A servo motor drives the first gear stage of a robot's forearm through this piece, with 25 Nm steadily and about 47 Nm at peak, in oil. Measured outward from the motor's mounting face, its hollow shaft ends at 22 mm, has a Ø22 bore that goes down to 29 mm behind the face, and is cross-drilled 6 mm at 15 mm; the front bearing lies 2 to 18 mm behind the face. The mating wheel has 106 teeth of module 2, shifted by −0.3, runs 120 mm from the motor's axis and spans 58 to 80 mm. Teeth can't be ground after hardening, and 1,500 pieces are needed a year.

The centre distance leaves 14 teeth for the pinion. So few would be undercut by the hob, and the shift of +0.3 that matches the wheel prevents it. The teeth are 24 mm long, 1 mm more than the wheel at each end.

They hang far out from the motor. The shank is therefore 50 mm long and reaches through the front bearing's place, 28 mm behind the mounting face. It is ground 0.04 mm over the bore and shrunk in, and a 6 mm cross pin secures it. The neck between shaft and teeth is Ø24, just under the root diameter of 24.2 mm, so the hob runs out freely. At peak the tooth force of 3.6 kN bends the Ø22 shank, where it leaves the motor's shaft, to about 160 MPa. Turned, hobbed and case-hardened 16MnCr5 bears that with hard flanks; each tooth is cut 0.08 mm thin for backlash.

The part in CadQuery (millimetres):

```python
"""Motor pinion 4."""

import math
import cadquery as cq


def polar(r, angle):
    return r * math.cos(math.radians(angle)), r * math.sin(math.radians(angle))


PRESS = 0.04
NOSE = 22
PIN_AT = 15
OUTER_ROW = (58, 80)
PINION_4_TEETH = (OUTER_ROW[0] - 1, OUTER_ROW[1] + 1)

shaft = 30
shank = (22, 50)  # of its pinion: diameter and length
pin = 6


def tooth_outline(m, z, shift, z0, thin=0.08):  # thin: off each tooth, for backlash
    """The outline that a 20 degree hob leaves, with a tooth on +x."""
    r, angle = m * z / 2, math.radians(20)
    base, deep = r * math.cos(angle), m * (1.25 - shift)
    half = m * (math.pi / 4 + shift * math.tan(angle)) - thin / 2
    corner = half + deep * math.tan(angle)

    def flank(radius):
        pressure, run = math.acos(min(base / radius, 1)), math.sqrt(max(radius ** 2 - (r - deep) ** 2, 0))
        involute = half / r + math.tan(angle) - angle - math.tan(pressure) + pressure
        fillet_curve = corner / r - abs(math.atan2(run, r - deep) - run / r)
        form = math.hypot(r - deep, deep / math.tan(angle))
        return math.degrees(involute if radius >= form else fillet_curve)

    radii = [r - deep + 2.25 * m * f for f in (0, 0.03, 0.12, 0.3, 0.52, 0.76, 1)]
    step = 360 / z
    outline = cq.Workplane("XY", origin=(0, 0, z0)).moveTo(*polar(radii[0], -flank(radii[0])))
    for k in range(z):
        middle = k * step
        up = [polar(q, middle - flank(q)) for q in radii]
        down = [polar(q, middle + flank(q)) for q in reversed(radii)]
        outline = (
            outline.spline(up[1:], includeCurrent=True)
            .threePointArc(polar(radii[-1], middle), down[0])
            .spline(down[1:], includeCurrent=True)
            .threePointArc(polar(radii[0], middle + step / 2), polar(radii[0], middle + step - flank(radii[0])))
        )
    return outline.close()


span = PINION_4_TEETH
neck = 24
r, end = (shank[0] + PRESS) / 2, NOSE - shank[1]

teeth = tooth_outline(2, 14, 0.3, span[0]).extrude(span[1] - span[0])
pin_hole = cq.Workplane("YZ", origin=(0, 0, PIN_AT)).circle(pin / 2).extrude(shaft, both=True)

pinion = (
    cq.Workplane("XZ")
    .polyline([
        (0, end), (r - 1, end), (r, end + 1), (r, NOSE),
        (neck / 2, NOSE), (neck / 2, span[0]), (0, span[0]),
    ])
    .close()
    .revolve(360, (0, 0, 0), (0, 1, 0))
    .union(teeth)
    .cut(pin_hole)
)

result = pinion
```
